Design the hand-set bolt that gives a wearable seat its two heights; 40,000 a year, outdoors. It slides 14 mm fore and aft through a tubular leg. Datum: knee pin; y forward, z up the leg.

- Rear window: 22.6 wide, z −138.1 to −118.7, its sill at y −65 to −59.
- Front supports at z −138.1, from y −27 forward, running on into two slots, x 4.7 to 11.3 each side, top at z −121.
- A strut presses down with 4.2 kN, 8.4 for a moment. Bolt out: its shoulders land at z −119 round y −43, while its peg, 11.6 wide, y −56 to −44, passes down, leaning 3.6° back. Bolt in: the peg's 80° wedge lands with its edge at y −49, z −126.
- At y −56, z −121.5 a 4 mm stop pin and a sprung 2.5 mm ball point inward from either side, the pin's nose and the ball's housing ending at x ±9.15; the free ball stands 0.8 mm further in.

Fingers must grip it from behind. It may not shift under load.

The bolt is a short beam between sill and front supports, with a hole in the middle where the load lands. Only about 4 mm of metal stands each side of that hole. I estimate 120 MPa there under the doubled load, still to be tested, so I choose A380, which yields at 160 MPa. Die casting gives hole, notch and pockets in one shot; tumbling and paint finish it.

The peg's hole is 12.2 mm wide and slants back with the peg. The notch lies 14 mm behind the wedge's landing line when the bolt is out, so pushing the bolt in brings it underneath. Its 80° V centres the bolt and locks it under load, and a slot in its floor drains it.

The front splits into two round-ended prongs to suit the slots. A rebate along each upper edge ends the travel on the stop pin, and flutes 0.8 mm deep catch the ball at both settings. The head stays 7 mm proud of the sill when pushed in, and is hollow underneath.

The part in CadQuery (millimetres):

```python
"""Angle selector."""

from math import radians, sin, tan
import cadquery as cq

DIE_DRAFT, DIE_CORE_DRAFT = 1.4, 2.2  # die casting: outside, inside
PLAY = 0.3  # sliding faces, a side
STOP_PIN_D = 4
PEG_Y = (-12.5, -0.5)
PEG_W = 11.6
WEDGE_HALF, WEDGE_Y, WEDGE_TIP = 40, -49, 0.8  # half its angle, where it lands, and the radius of its edge
SELECTOR_W, SELECTOR_Z, SELECTOR_Y, SELECTOR_R = 22, (-138, -119), (-86, -15.5), 0.5
SELECTOR_PARTING, SELECTOR_BEVEL = -127, 2
SELECTOR_TRAVEL = 14
SELECTOR_HOLE_Y, SELECTOR_HOLE_W, HOLE_SLANT, HOLE_R = (-56.3, -42), PEG_W + 2 * PLAY, 1.3, (0.8, 2.2)  # the peg's way down to the second angle; its corners behind and in front
SELECTOR_WALL, SELECTOR_POCKET_Y, NOTCH_DRAIN = 2.2, (-83, -70.5), (11.4, 3.4)
PRONG_X, PRONG_Z, PRONG_R = (6, 11), (SELECTOR_Z[0], -123), 5  # their ends are round
PRONG_ROOT, PRONG_FALL = -38.5, (-38, -31.5)  # where they part, and where the deck slopes down to them
KEEPER = (-56, -121.5)
REBATE_X, FLUTE_DEEP, FLUTE_HALF = 9, 0.8, 55


def slope(angle):
    return tan(radians(angle))


def outline(*points):
    """A polygon."""
    return cq.Sketch().polygon([*points, points[0]]).reset()


def oblong(width, ys):
    return cq.Sketch().push([(0, sum(ys) / 2)]).rect(width, ys[1] - ys[0]).reset()


def wedge(y, tip):
    """The side view of the peg's end, or of its notch, with the edge at y."""
    edge, high = SELECTOR_Z[1] - (PEG_Y[1] - PEG_Y[0]) / 2 / slope(WEDGE_HALF), 60
    half = high * slope(WEDGE_HALF)
    return outline((y, edge), (y + half, edge + high), (y - half, edge + high)).vertices("<Y").fillet(tip).reset()


def selector_hole():
    """The peg's way; it widens downward."""
    (low, top), (back, front) = SELECTOR_Z, SELECTOR_HOLE_Y
    sections = []
    for level, slant, more in ((top, 0, 0), (low, HOLE_SLANT, (top - low) * slope(DIE_CORE_DRAFT))):
        section = (
            oblong(SELECTOR_HOLE_W + 2 * more, (back - slant, front + more))
            .vertices("<Y").fillet(HOLE_R[0] + more).reset()
            .vertices(">Y").fillet(HOLE_R[1] + 3 * more).reset()
        )
        sections.append(section.moved(cq.Location(cq.Vector(0, 0, level))))
    return cq.Workplane("XY").placeSketch(*sections).loft(ruled=True)


def selector_pockets():
    """The hollow of the head, and the notch's round-ended drain."""
    (low, top), middle = SELECTOR_Z, WEDGE_Y - SELECTOR_TRAVEL
    hollow = (
        cq.Workplane("XY", origin=(0, 0, low))
        .placeSketch(oblong(SELECTOR_HOLE_W, SELECTOR_POCKET_Y).vertices().fillet(2).reset())
        .extrude(top - SELECTOR_WALL - low, taper=DIE_CORE_DRAFT)
        .faces(">Z").edges().fillet(1)
    )
    drain = (
        cq.Workplane("XY", origin=(0, middle, low))
        .slot2D(*NOTCH_DRAIN)
        .extrude(PRONG_Z[1] - low, taper=DIE_CORE_DRAFT)
    )
    return hollow.union(drain)


def selector_notch():
    sides = (
        cq.Workplane("XY", origin=(0, 0, SELECTOR_Z[1]))
        .placeSketch(oblong(SELECTOR_HOLE_W + PLAY, SELECTOR_Y))
        .extrude(-10, taper=3)
    )
    return (
        cq.Workplane("YZ")
        .placeSketch(wedge(WEDGE_Y - SELECTOR_TRAVEL, WEDGE_TIP))
        .extrude(SELECTOR_W, both=True)
        .intersect(sides)
    )


def selector_rebates():
    """Each has a flute for the ball at either setting."""
    (y, z), reach = KEEPER, STOP_PIN_D / 2
    back, front, below = y - SELECTOR_TRAVEL - reach, y + reach, reach + PLAY
    sections = []
    for rise in (0, 3 * below):
        more = rise * slope(DIE_CORE_DRAFT)
        wall = REBATE_X + below * slope(DIE_CORE_DRAFT) - more
        flute_deep = FLUTE_DEEP + more / sin(radians(FLUTE_HALF)) - more  # every side moves out by the same amount, and the corners stay sharp
        half = flute_deep * slope(FLUTE_HALF)
        flutes = [
            (wall - deep, at + step)
            for at in (y, y - SELECTOR_TRAVEL)
            for deep, step in ((0, half), (flute_deep, 0), (0, -half))
        ]
        plan = outline(
            (SELECTOR_W, back - more), (SELECTOR_W, front + more), (wall, front + more), *flutes, (wall, back - more)
        )
        sections.append(plan.moved(cq.Location(cq.Vector(0, 0, z - below + rise))))
    return cq.Workplane("XY").placeSketch(*sections).loft(ruled=True).mirror("YZ", union=True)


def make_angle_selector():
    (back, front), (low, top), prong_top, (deck_end, prong) = SELECTOR_Y, SELECTOR_Z, PRONG_Z[1], PRONG_FALL
    edge, inner = SELECTOR_W / 2, PRONG_X[0]
    plan = (
        outline(
            (-edge, back), (edge, back), (edge, front), (inner, front),
            (inner, PRONG_ROOT), (-inner, PRONG_ROOT), (-inner, front), (-edge, front),
        )
        .vertices(">>Y[1]").fillet(inner - 1).reset()
        .vertices(">Y and (>>X[1] or >>X[-2])").fillet(2.2).reset()
        .vertices("<X or >X").fillet(2.4).reset()
    )
    parting = cq.Workplane("XY", origin=(0, 0, SELECTOR_PARTING))
    upper = parting.placeSketch(plan).extrude(top - SELECTOR_PARTING, taper=DIE_DRAFT)
    lower = parting.placeSketch(plan).extrude(low - SELECTOR_PARTING, taper=DIE_DRAFT)
    side = (
        outline(
            (back, low - 1), (front, low - 1), (front, prong_top),
            (prong, prong_top), (deck_end - 1.6, top + 1), (back, top + 1),
        )
        .vertices("<X").chamfer(SELECTOR_BEVEL + 1).reset()
        .vertices(cq.selectors.NearestToPointSelector((front, prong_top, 0))).fillet(PRONG_R).reset()
        .vertices(cq.selectors.NearestToPointSelector((prong, prong_top, 0))).fillet(2 * PRONG_R).reset()
    )
    return (
        upper.union(lower)
        .faces("<Z or >Z").edges().fillet(SELECTOR_R)
        .intersect(cq.Workplane("YZ").placeSketch(side).extrude(SELECTOR_W, both=True))
        .cut(selector_hole())
        .cut(selector_pockets())
        .cut(selector_notch())
        .cut(selector_rebates())
    )


result = make_angle_selector()
```
